This plate joins two corner blocks at the side of a drone frame and carries the frame's bending between them. We build 24 a year.

Datum: the plate's centre, x along it, y up. The blocks' shoulders stand at x = ±184, and their faces are recessed 14 mm from the frame's outside. They have M8 threads at x = ±118 and ±146, y = ±39, and 8 mm dowels projecting 12 mm at x = ±132, y = ±39.

A deck below (y = −48) and a battery tray above (y = 48) are each held by M5 screws at x = 0 and ±90, 7 mm from the inner face. Two 8 mm battery pins pass at x = ±88, y = 0, in hardened bushes 12 mm across and 10 mm long.

Worst load is 13 kN along each chord, one pulling and one pushing. It stands in rain.

The force runs in two chords 78 mm apart, so the middle of the plate only has to tie them together. I mill it from 14 mm 7075, flush with the frame's outside, and open four windows that leave slanting webs. Their corners have a 5 mm radius, which a cutter leaves anyway.

The lower chord is 22 mm high. Beside a 9 mm screw hole, 13 × 14 mm remains, and 13 kN gives about 71 MPa.

Two M8 screws can't hold 13 kN by friction, so the dowels take it. Their holes are 8.05 mm, a close slip fit that still lets the plate go on over four dowels. Bearing pressure is 13,000 / (8 × 12) = 135 MPa.

The battery pins fall in the webs, where there is metal for the pressed bushes. The decks' M5 threads go straight into the edges, 10 mm deep, which saves brackets. The plate is 0.2 mm short at each end, so it never jams between the shoulders.

CAD program (CadQuery, mm):

```python
"""Side truss. The origin is the middle of its inner face, and z points out of the frame."""

import cadquery as cq

PITCH = {3: 0.5, 4: 0.7, 5: 0.8, 6: 1, 8: 1.25}
CORE = {3: 2.5, 4: 3.3, 5: 4.2, 6: 5, 8: 6.8}
CLEAR = {3: 3.4, 4: 4.5, 5: 5.5, 6: 6.6, 8: 9}
PRESS = 0.02
DEPTH = 96
TRUSS_T = 14
SIDE_HALF = 184
CHORD, WINDOW_R = 39, 5  # distance of the chord screws above and below the plate's centre; corners of the windows
SIDE_WINDOWS = [[(15, -26), (46, -26), (94, 30), (15, 30)], [(78, -26), (152, -26), (152, 32)]]
SIDE_SCREWS = (118, 146)
TRUSS_GAP = 0.2
SIDE_DOWEL = 132
DOWEL_SLIP = 8.05
SIDE_DECK = (-90, 0, 90)
DECK_THREAD = 10
LATCH_Y = 88
LATCH_BUSH = (12, 8.05, 10)
BOTH = (1, -1)


def tapped(plane, points, m, depth):
    """Blind threads, drilled three pitches deeper."""
    return (
        plane.pushPoints(points)
        .circle(m / 2)
        .extrude(depth)
        .pushPoints(points)
        .circle(CORE[m] / 2)
        .extrude(depth + 3 * PITCH[m])
    )


def chord_holes(screws):
    return [(side * x, y * CHORD) for x in screws for side in BOTH for y in BOTH]


LATCHES = [(side * LATCH_Y, 0) for side in BOTH]

truss = cq.Workplane("XY").box(2 * (SIDE_HALF - TRUSS_GAP), DEPTH, TRUSS_T, centered=(True, True, False))

for points in SIDE_WINDOWS:
    window = cq.Workplane("XY").polyline(points).close().extrude(TRUSS_T).edges("|Z").fillet(WINDOW_R)
    truss = truss.cut(window).cut(window.mirror("YZ"))

truss = (
    truss.faces(">Z")
    .workplane(origin=(0, 0, TRUSS_T))
    .pushPoints(chord_holes(SIDE_SCREWS))
    .hole(CLEAR[8])
    .pushPoints(chord_holes([SIDE_DOWEL]))
    .hole(DOWEL_SLIP)
    .pushPoints(LATCHES)
    .hole(LATCH_BUSH[0] - PRESS)
)

edge = cq.Workplane("XZ", origin=(0, DEPTH / 2, TRUSS_T / 2))
edge_threads = tapped(edge, [(x, 0) for x in SIDE_DECK], 5, DECK_THREAD)
truss = truss.cut(edge_threads).cut(edge_threads.mirror("XZ"))

result = truss
```
